Quantity: 150 a year. Task: the left half of a cover that keeps hands and paint mist out of a dryer's boom.

Datum is the boom's rear pivot, with the boom level. The front pivot is 1,180 mm ahead. At both pivots, forks reach 40 mm from the middle plane, with 24 mm washers and screw heads out to 46.4 mm that must stay accessible. The link's pins, 20 mm ahead of both pivots and 146 mm below them, have the same washers and heads. The gas springs' rear pin, 14 mm ahead of the rear pivot and 100 mm below it, has heads out to 44.9 mm. As the boom swings, these pins keep their places below the pivots and do not turn with it. Inside are a tube, gas springs out to 34 mm from the middle, cables up to 38 mm above the axis, and a link whose lower edge drops to 160 mm below it.

Three studs tapped M5 stand 20 mm left of the middle, at 120, 590 and 1,060 mm, with their tops 42 mm above the axis. The boom swings 35° both ways past an upright 80 mm wide, whose front is 25 mm ahead of the pivot and which leans 8°, with its foot forward. A lamp housing may bump the side between 810 and 1,065 mm. Keep it light.

The cover rides on a balanced boom, so it is 2 mm 5052 sheet, laser-cut, bent and powder-coated. Its side stands 46 mm from the middle plane, which leaves 4 mm beside the forks. A 25 mm hole at each pivot exposes the washer and screw.

The top folds in over a 45° slope, 16 mm high, and rests on the three studs. Below, the side runs down 122 to 140 mm to a crease. From there a 50 mm skirt leans in by 20° and hides the link at its lowest.

The skirt starts 325 mm ahead of the pivot. If it began at 150 mm, it would strike the upright's walls with the boom fully down. At the front end the side narrows to a rounded ear, and at the rear it ends in a lobe of 88 mm round the pivot. Both stay clear of the screw heads below the pivots, the lobe by 7 mm. With the boom fully up, the lobe also leaves free the end of the lift's stop pin in the upright, which a face spanner holds while the brake screw on the right side is set. The area that may be bumped is flat, so a rubber pad can be stuck on.

Sheet alone does not keep hands out between the upright and the skirt. There, 200 mm ahead of the pivot, the gap between link and gas springs closes from 38 to 17 mm as the boom goes from level to fully down, which can trap a finger. Without a guard, fingers can reach it from the side and from below. So the dryer's designer is asked for a folding rubber gaiter from the upright's front edges to the cover, with its folds outward, and closed underneath to 520 mm ahead of the pivot, past the gas springs' front ends. Its underside starts at the foot of the upright's open front, 280 mm below the pivot. From there to the skirt's lower rear corner it is 117 mm with the boom fully down and 437 mm with it fully up, so the gaiter must fold and stretch that far. The dryer must not be used without it.

Ten M4 clinch nuts, pressed into the side and skirt from inside, take the screws of the gaiter's front edge, and the right half of the cover needs the same nuts and lobe. The lobe's rim crosses the upright's front about 84 mm below the pivot wherever the boom stands, and there the gaiter begins. The edge of a plain ear would slide from 79 up to 24 mm below the pivot as the boom rises, and leave an opening above the gaiter. The upright's designer is asked to hold the gaiter's rear edge under a strip within 12 mm of the upright's front, ahead of the link pins' washers, with M3 screws that end flush inside the walls, clear of the gas springs. The upright's front edges are rounded by 10 mm, so the strip must be bent to fit them.

The lobe brings a risk of its own. The column's plates clasp the upright from 84 mm behind the pivot and stand 8 mm proud of its sides. As the boom goes from level to fully down, the gap between their front edges and the lobe closes from 50 to 14 mm, which can pinch a finger. So the column's designer is asked to cut these edges back by 11 mm, from 15 to 80 mm below the pivot, which keeps 25 mm free for a finger.

The model, in FreeCAD:

```python
"""Left cover."""

import math
import FreeCAD as App
import Part
from FreeCAD import Vector

EDGE_BREAK = 0.3
SMALL_HOLE = 16  # holes up to this size, for screws and pins, are only deburred
BOOM_L = 1180
COVER_T, COVER_HALF, COVER_TOP, COVER_CHAMFER, COVER_EAR = 2, 46, 44, 16, 25
CREASE, SKIRT, SKIRT_ANGLE = ((325, -140), (1075, -122)), 50, 20
COVER_SCREWS = (120, 590, 1060)
COVER_SCREW_Y = 20
LOBE = 88  # round the rear pivot: its rim crosses the upright's front at one height, where the gaiter begins
GAITER_HOLE = 5.4  # for M4 clinch nuts, which hold the gaiter's front edge
GAITER_SIDE = ((100, -30), (150, -34), (205, -48), (255, -75), (305, -106))
GAITER_SKIRT = ((10, 15), (10, 40), (70, 40), (130, 40), (185, 40))  # along the skirt from its rear end, and down from the crease
X = Vector(1, 0, 0)
Y = Vector(0, 1, 0)
Z = Vector(0, 0, 1)


def polar(radius, angle):
    return radius * math.cos(math.radians(angle)), radius * math.sin(math.radians(angle))


def outline(points):
    """A face through corners (x, y) or (x, y, radius)."""
    if sum(a[0] * b[1] - a[1] * b[0] for a, b in zip(points, points[1:] + points[:1])) < 0:
        points = points[::-1]
    corners = []
    for before, here, after in zip(points[-1:] + points[:-1], points, points[1:] + points[:1]):
        corner = Vector(here[0], here[1], 0)
        radius = here[2] if len(here) > 2 else 0
        if not radius:
            corners.append((corner,))
            continue
        back = (Vector(before[0], before[1], 0) - corner).normalize()
        on = (Vector(after[0], after[1], 0) - corner).normalize()
        half = back.getAngle(on) / 2
        reach = radius / math.tan(half)
        middle = (back + on).normalize() * (radius / math.sin(half) - radius)
        corners.append((corner + back * reach, corner + middle, corner + on * reach))
    edges = []
    for this, following in zip(corners, corners[1:] + corners[:1]):
        if len(this) == 3:
            edges.append(Part.Arc(*this).toShape())
        if (following[0] - this[-1]).Length > 1e-6:
            edges.append(Part.LineSegment(this[-1], following[0]).toShape())
    return Part.Face(Part.Wire(edges))


def folded(points, thickness, radius):
    """The section of a bent sheet: one face runs through the points, the metal lies to their left, and radius (or a point's third number) is the inside radius."""
    ways = [Vector(b[0] - a[0], b[1] - a[1], 0).normalize() for a, b in zip(points, points[1:])]
    near, far = [], []
    for point, a, b in zip(points, ways[:1] + ways, ways + ways[-1:]):
        inside, turn = point[2] if len(point) > 2 else radius, a.cross(b).z
        other = Vector(point[0], point[1], 0) + Z.cross(a + b) * (thickness / (1 + a.dot(b)))
        radii = (0, 0) if abs(turn) < 1e-9 else (inside + thickness, inside) if turn > 0 else (inside, inside + thickness)
        near.append((point[0], point[1], radii[0]))
        far.append((other.x, other.y, radii[1]))
    return outline(near + far[::-1])


def bore(shape, diameter, places, depth, way=Z):
    """Cuts holes into the shape: from each place against way, with a flat end."""
    for place in places:
        shape = shape.cut(Part.makeCylinder(diameter / 2, depth, place, way * -1))
    return shape


def break_edges(sheet, thickness, size):
    """Chamfers the outline and cut-outs of the sheet on both faces, but not its small holes. Size 0 leaves it as the laser cuts it."""
    if not size:
        return sheet
    edges = []
    for edge in sheet.Edges:
        middle = edge.valueAt((edge.FirstParameter + edge.LastParameter) / 2)
        ways = [face.normalAt(*face.Surface.parameter(middle)) for face in sheet.ancestorsOfType(edge, Part.Face)]
        if abs(ways[0].dot(ways[-1])) >= 0.5:
            continue
        if edge.Curve.Radius > SMALL_HOLE / 2 if edge.isClosed() else abs(edge.Length - thickness) > 0.05:
            edges.append(edge)
    return sheet.makeChamfer(size, edges)


(x0, z0), (x1, z1) = CREASE
wall, shoulder, ear = COVER_HALF, COVER_TOP - COVER_CHAMFER, COVER_EAR
along = Vector(x1 - x0, 0, z1 - z0)

upright = App.Placement(Vector(0, wall, 0), App.Rotation(X, 90))
plate = outline([(-ear, ear, ear), (-ear, -LOBE, 20), (51, -LOBE, LOBE), (80, -38, 6), (185, -47, 200), (x0 - 45, z0 + 40, 150), (x0, z0 + 8), (x0, z0), (x1, z1), (x1, -85, 30), (BOOM_L + ear, -ear + 4, 20), (BOOM_L + ear, ear, ear)])
plate = plate.transformed(upright.toMatrix()).extrude(Y * -COVER_T)
plate = bore(plate, 25, [Vector(0, wall, 0), Vector(BOOM_L, wall, 0)], COVER_T, Y)

across = App.Placement(Vector(ear, 0, 0), App.Rotation(Y, Z, X))
roof = folded([(wall, ear), (wall, shoulder), (COVER_HALF - COVER_CHAMFER, COVER_TOP), (0.25, COVER_TOP)], COVER_T, COVER_T)
roof = roof.transformed(across.toMatrix()).extrude(X * (BOOM_L - 2 * ear))

skirt = App.Placement(Vector(x0, 0, z0), App.Rotation(Y, along.cross(Y), along))
down, inward = polar(SKIRT, SKIRT_ANGLE)
flap = folded([(wall - inward, -2 - down), (wall, -2), (wall, 0)], COVER_T, COVER_T)
flap = flap.transformed(skirt.toMatrix()).extrude(along)

part = plate.multiFuse([roof, flap]).removeSplitter()
part = bore(part, 5.5, [Vector(x, COVER_SCREW_Y, COVER_TOP) for x in COVER_SCREWS], COVER_T)
part = break_edges(part, COVER_T, EDGE_BREAK)

# The gaiter's holes, square to the side and to the leaning skirt
out = skirt.Rotation.multVec(Vector(down, -inward, 0)).normalize()
part = bore(part, GAITER_HOLE, [Vector(x, wall, z) for x, z in GAITER_SIDE], COVER_T, Y)
part = bore(part, GAITER_HOLE, [skirt.multVec(Vector(wall - inward * d / SKIRT, -2 - down * d / SKIRT, x)) + out for x, d in GAITER_SKIRT], 2 * COVER_T, out)

result = part
Part.show(result)
```
